A robot has two small idler gears, one at the elbow and one in the wrist, and both need the same fixed axle. The gear is 12 mm wide and has a drawn-cup needle bearing pressed in, 15 mm inside, without an inner ring. A bronze washer 15.2 × 24 × 2 lies on each side of it. The axle stands in a blind seat Ø15.02, 6 mm deep, in an aluminium boss; there is at least 15 mm of solid metal below the seat's floor. The gear needs about 0.3 mm of end play in all. In the wrist a cover lies 21.5 mm above the boss's face. At peak torque the gear pushes sideways with 1.4 kN. Everything runs in grease. Make it removable from the gear's side. 800 a year.

With no inner ring, the needles roll on the axle itself, so its surface must be hard and round. It is turned from 16MnCr5, case-hardened 0.5 mm deep, and its Ø15 journal is ground. A grinding wheel can't finish a sharp corner against the head, and the washer there has only 0.1 mm of room a side for what the wheel would leave. So the journal has an undercut against the head, 1.5 mm wide and 0.2 mm deep. The needles stay 2 mm away from the head, so they don't run over it.

From the boss's face to the head is 16.3 mm: gear 12, washers 4, play 0.3. Another 6 mm fills the seat. The head is Ø24, as wide as the washer it holds, and 3 mm thick, so its top is 19.3 mm above the boss. That leaves 2.2 mm under the cover. A socket head on top would stand 6 mm higher and hit it, so one countersunk M6 × 35 goes through the middle and draws the pin onto the seat's floor, with 9.7 mm in the aluminium.

The gear's middle is 8.15 mm above the boss: 1.4 kN × 8.15 mm = 11.4 N m. On a 15 mm section with a 6.6 mm hole that is 36 MPa.

CAD program (CadQuery, mm):

```python
"""Idler pin."""

import cadquery as cq

CLEARANCE = {3: 3.4, 4: 4.5, 5: 5.5, 6: 6.6, 8: 9, 10: 11, 12: 13.5, 16: 18}
COUNTERSINK = {6: 13.44, 10: 22.4}  # ISO 10642
END_PLAY = 0.15

NEEDLE = (15, 21, 12)
THRUST_WASHER = (15.2, 24, 2)
IDLER_W, PIN_DEPTH = NEEDLE[2], 6
IDLER_FOOT = THRUST_WASHER[2] + END_PLAY
PIN_HEAD = IDLER_W + 2 * IDLER_FOOT
UNDERCUT = 1.5, 0.2  # width and depth: the grinding wheel runs out in it, under the washer

lead = 0.5
shank, head, top = NEEDLE[0] / 2, THRUST_WASHER[1] / 2, PIN_HEAD + 3

pin = (
    cq.Workplane("XZ")
    .polyline([
        (0, -PIN_DEPTH),
        (shank - lead, -PIN_DEPTH),
        (shank, -PIN_DEPTH + lead),
        (shank, PIN_HEAD - UNDERCUT[0]),
        (shank - UNDERCUT[1], PIN_HEAD - UNDERCUT[0]),
        (shank - UNDERCUT[1], PIN_HEAD),
        (head - lead, PIN_HEAD),
        (head, PIN_HEAD + lead),
        (head, top - lead),
        (head - lead, top),
        (0, top),
    ])
    .close()
    .revolve(360, (0, 0, 0), (0, 1, 0))
    .faces(">Z")
    .workplane(origin=(0, 0, top))
    .cskHole(CLEARANCE[6], COUNTERSINK[6], 90)
)

result = pin
```
